- Job: the lowest piece of a robot's welded pedestal. It ties two floor beams together and rests on the concrete.
- Datum: the plate's centre, x along the beams.
- On top: two steel beams, 1,290 x 220 x 60 mm, centred at y = ±340 and welded on.
- Eight floor anchors pass through beams and plate. They need 24 mm holes at x = ±595, y = ±285 and ±395. Their nuts bear on the beams.
- Load: 23 kN of weight. In a runaway stop, an overturning moment of about 65 kN m can come from any side; the anchors take the lift.
- Room: 1,500 x 1,000 mm of floor.
- Indoors, damp floor.
- 1,000 a year.

The beams carry the bending and the anchors clamp straight through them. This piece therefore only has to hold the beams parallel and in one plane, and pass their load to the concrete.

One flat sheet of S235 does that. It measures 1,290 x 900 mm, so its edges end flush with the beams' outer sides and nothing sticks out to trip over. At rest the floor sees 23 kN over 1.16 m², or 0.02 MPa.

The sheet is 12 mm thick and weighs about 109 kg. Separate tie bars would save weight, but they would leave each beam standing on the floor by itself and add pieces to line up before welding.

Laser cutting makes the outline, the 3 mm corner radii and all eight anchor holes in one operation. There is nothing to bend, tap or mill. Paint follows once the pedestal is welded.

The model, in FreeCAD:

```python
"""Floor plate."""

import FreeCAD as App
import Part
from FreeCAD import Vector


def corners(wide, high, centre=(0, 0)):
    return [(centre[0] + a * wide / 2, centre[1] + b * high / 2) for a, b in ((1, 1), (-1, 1), (-1, -1), (1, -1))]


FLOOR_PLATE = (1290, 900, 12)
FLOOR_BEAM = (1290, 220, 60)
FLOOR_BEAM_Y = (FLOOR_PLATE[1] - FLOOR_BEAM[1]) / 2
ANCHOR_D, ANCHORS = 24, corners(1190, 110)


def floor_plate_blank():
    wide, high, thick = FLOOR_PLATE
    blank = Part.makeBox(wide, high, thick, Vector(-wide / 2, -high / 2, 0))
    upright = [e for e in blank.Edges if e.BoundBox.ZLength > thick / 2]
    return blank.makeFillet(3, upright)


thick = FLOOR_PLATE[2]
places = [(x, y + side * FLOOR_BEAM_Y) for x, y in ANCHORS for side in (-1, 1)]
holes = [Part.makeCylinder(ANCHOR_D / 2, thick + 2, Vector(x, y, -1)) for x, y in places]

plate = floor_plate_blank().cut(holes)

result = plate
Part.show(result)
```
